A robot's reducer is driven by a small helical pinion on the end of the motor's shaft. Design that pinion.

Zero is the shaft's mouth, with minus pointing away from the motor. The reducer's gear meshes from z −14 to −5 and fixes the teeth: 10 teeth, normal module 0.7, 20° pressure angle, 25° left-hand helix, profile shift 0.3. The shaft is steel, 17 mm across, with a 10 JS6 bore that keeps its size to a depth of 19.5 mm and ends in the 140° cone of a 9.8 mm drill. The cone is 9.4 mm across at a depth of 20 mm and may serve as the stop.

At the peak of 5.7 N m the mesh gives 1,476 N tangentially, 593 N radially and 688 N axially, the last either way. It runs in gear oil at up to 5,000 rpm, in both directions. 6,000 are needed each year.

The tip circle is 9.54 mm and the root 6.39 mm, too slender for a bore, so the pinion is solid with a shank that goes into the shaft. It is 16MnCr5, turned, hobbed, case hardened and ground on the shank. A 2 mm centre at each end carries it through the grinding.

Behind the 9 mm face lie 6 mm of plain metal, where the hob runs out before the fit begins.

The worst section is where the teeth end. With the three forces at their worst together, 8.5 N m of bending on the bare root circle gives about 330 MPa, which the hardened steel carries.

The shank is 10.025 mm, a grip of 0.025. At the smallest grip, 0.0175, the pressure is about 120 MPa, and 0.12 × 120 × π × 10² / 2 × 18 gives about 40 N m, seven times the peak. A 1 mm taper at its end starts it straight.

The part in FreeCAD (millimetres):

```python
"""Pinion. Input gear of the robot's reducer; z = 0 is the shaft's mouth."""

import math
import FreeCAD as App
import Part
from FreeCAD import Vector

PINION_LENGTH, PINION_TEETH, PINION_HELIX = 14, 10, -25  # left hand
PINION_MODULE, PINION_SHIFT, PRESSURE_ANGLE = 0.7, 0.3, 20
PINION_PITCH_D = PINION_MODULE * PINION_TEETH / math.cos(math.radians(PINION_HELIX))
PINION_OD = PINION_PITCH_D + 2 * PINION_MODULE * (1 + PINION_SHIFT)
PINION_ROOT = PINION_OD - 4.5 * PINION_MODULE
PINION_CHAMFER = 0.5
PINION_FACE, HOB_RUNOUT = 9, 6  # behind the face the hob runs out in plain metal, short of the fit; the gaps are drawn without that run-out
PINION_FIT_FROM = PINION_FACE + HOB_RUNOUT - PINION_LENGTH
PINION_SHANK, PINION_SHANK_LENGTH, PINION_GRIP = 10, 20, 0.025  # solid, hardened and ground: 180 MPa of bending at peak torque, and it grips with 40 N m
PINION_LEAD_IN, PINION_CENTRE = (0.3, 1), 2  # deep, long; centre holes


def tan(degrees):
    return math.tan(math.radians(degrees))


def polar(radius, degrees):
    return Vector(radius * math.cos(math.radians(degrees)), radius * math.sin(math.radians(degrees)), 0)


def half_section(points):
    """The face that a round outline (diameter, z) is revolved from."""
    corners = [Vector(d / 2, 0, z) for d, z in points]
    return Part.Face(Part.makePolygon(corners + corners[:1]))


PINION_OUTLINE = [(PINION_OD - 2 * PINION_CHAMFER, -PINION_LENGTH), (PINION_OD, PINION_CHAMFER - PINION_LENGTH), (PINION_OD, 0), (PINION_SHANK + PINION_GRIP, PINION_FIT_FROM),
                  (PINION_SHANK + PINION_GRIP, PINION_SHANK_LENGTH - PINION_LEAD_IN[1]), (PINION_SHANK - 2 * PINION_LEAD_IN[0], PINION_SHANK_LENGTH)]
PINION_CENTRE_DEPTH = PINION_CENTRE / 2 / tan(30)


def spline(points):
    curve = Part.BSplineCurve()
    curve.interpolate(points)
    return curve.toShape()


def tooth_gap():
    """The gap between two involute teeth, square to the axis and about +x."""
    pressure = math.atan(tan(PRESSURE_ANGLE) / math.cos(math.radians(PINION_HELIX)))
    base, tip = PINION_PITCH_D / 2 * math.cos(pressure), PINION_OD / 2 + 0.1
    involute = lambda a: math.tan(a) - a
    at_base = (math.pi / 2 - 2 * PINION_SHIFT * tan(PRESSURE_ANGLE)) / PINION_TEETH - involute(pressure)
    flank = [polar(r, math.degrees(at_base + involute(math.acos(min(base / r, 1))))) for r in (base + (tip - base) * (k / 4) ** 1.5 for k in range(5))]
    other = [Vector(p.x, -p.y, 0) for p in flank]
    return Part.Wire([
        spline(flank),
        Part.Arc(flank[-1], Vector(tip + PINION_MODULE / 2, 0, 0), other[-1]).toShape(),
        spline(other[::-1]),
        Part.Arc(other[0], Vector(PINION_ROOT / 2, 0, 0), flank[0]).toShape(),
    ])


twist = math.degrees(2 * PINION_FACE * tan(PINION_HELIX) / PINION_PITCH_D)
spine = Part.Wire([Part.makeLine(Vector(0, 0, 0), Vector(0, 0, PINION_FACE))])
helix = Part.Wire(Part.makeHelix(360 / abs(twist) * PINION_FACE, PINION_FACE, 1, 0, twist < 0).Edges)
sweep = Part.BRepOffsetAPI.MakePipeShell(spine)
sweep.setAuxiliarySpine(helix, True, 0)
sweep.add(tooth_gap())
sweep.build()
sweep.makeSolid()
gap = sweep.shape().translated(Vector(0, 0, -PINION_LENGTH))

pinion = half_section([(0, PINION_CENTRE_DEPTH - PINION_LENGTH), (PINION_CENTRE, -PINION_LENGTH), *PINION_OUTLINE,
                       (PINION_CENTRE, PINION_SHANK_LENGTH), (0, PINION_SHANK_LENGTH - PINION_CENTRE_DEPTH)]).revolve(Vector(0, 0, 0), Vector(0, 0, 1), 360)
pinion = pinion.rotated(Vector(0, 0, 0), Vector(0, 0, 1), 90 / PINION_TEETH)  # the seam starts in a gap, clear of the chamfered tooth ends
gaps = [gap.rotated(Vector(0, 0, 0), Vector(0, 0, 1), (180 + 360 * k) / PINION_TEETH) for k in range(PINION_TEETH)]

result = pinion.cut(gaps)
Part.show(result)
```
